Four hand grips on a gym machine are rubber tubes, 32 mm outside and 145 mm long, pushed on to 25 mm steel handles. A trim piece is wanted at the inner end of each. It stops the rubber from creeping toward the bend and gives the hand an edge to feel.

- Fits over the straight, powder-coated 25 mm tube.
- Between the bend and the rubber there are 17 mm of straight tube.
- Must stay put when a user pulls hard, and come off for a new grip.
- Nothing may stick out to catch the hand.
- Sweat and damp air; it is in plain view.
- 2,000 a year.

Aluminium 6061 turns quickly, needs no plating against sweat and looks right when polished, so the ring is turned from it.

The 25.4 mm bore slips over the coated tube. The outside is 35 mm, a step of 1.5 mm above the rubber that the hand can feel. At 14 mm long it leaves 3 mm before the bend begins.

One M4 set screw, tapped radially at mid-length, holds it and lets it come off again. The outside diameter follows from that screw: from the tube's surface to the ring's surface is 5 mm, so a stock M4 × 5 ends flush. Both outer edges are chamfered, 0.5 mm at one end and 1 mm at the other.

The part in OpenSCAD (millimetres):

```openscad
// Grip ring.

$fn = 96;

HANDLE_TUBE = [25, 2.5];
TRIM_D = 35;
RING_L = 14;
SET_SCREW = 4;

TRIM_BORE = HANDLE_TUBE[0] + 0.4;

BOTTOM_CHAMFER = 0.5;
TOP_CHAMFER = 1;

module body() {
    rotate_extrude()
        polygon([
            [TRIM_BORE / 2, 0],
            [TRIM_D / 2 - BOTTOM_CHAMFER, 0],
            [TRIM_D / 2, BOTTOM_CHAMFER],
            [TRIM_D / 2, RING_L - TOP_CHAMFER],
            [TRIM_D / 2 - TOP_CHAMFER, RING_L],
            [TRIM_BORE / 2, RING_L]
        ]);
}

// The set screw goes through the +X wall only
module set_screw() {
    translate([0, 0, RING_L / 2])
        rotate([0, 90, 0])
            cylinder(d = SET_SCREW, h = TRIM_D);
}

difference() {
    body();
    set_screw();
}
```
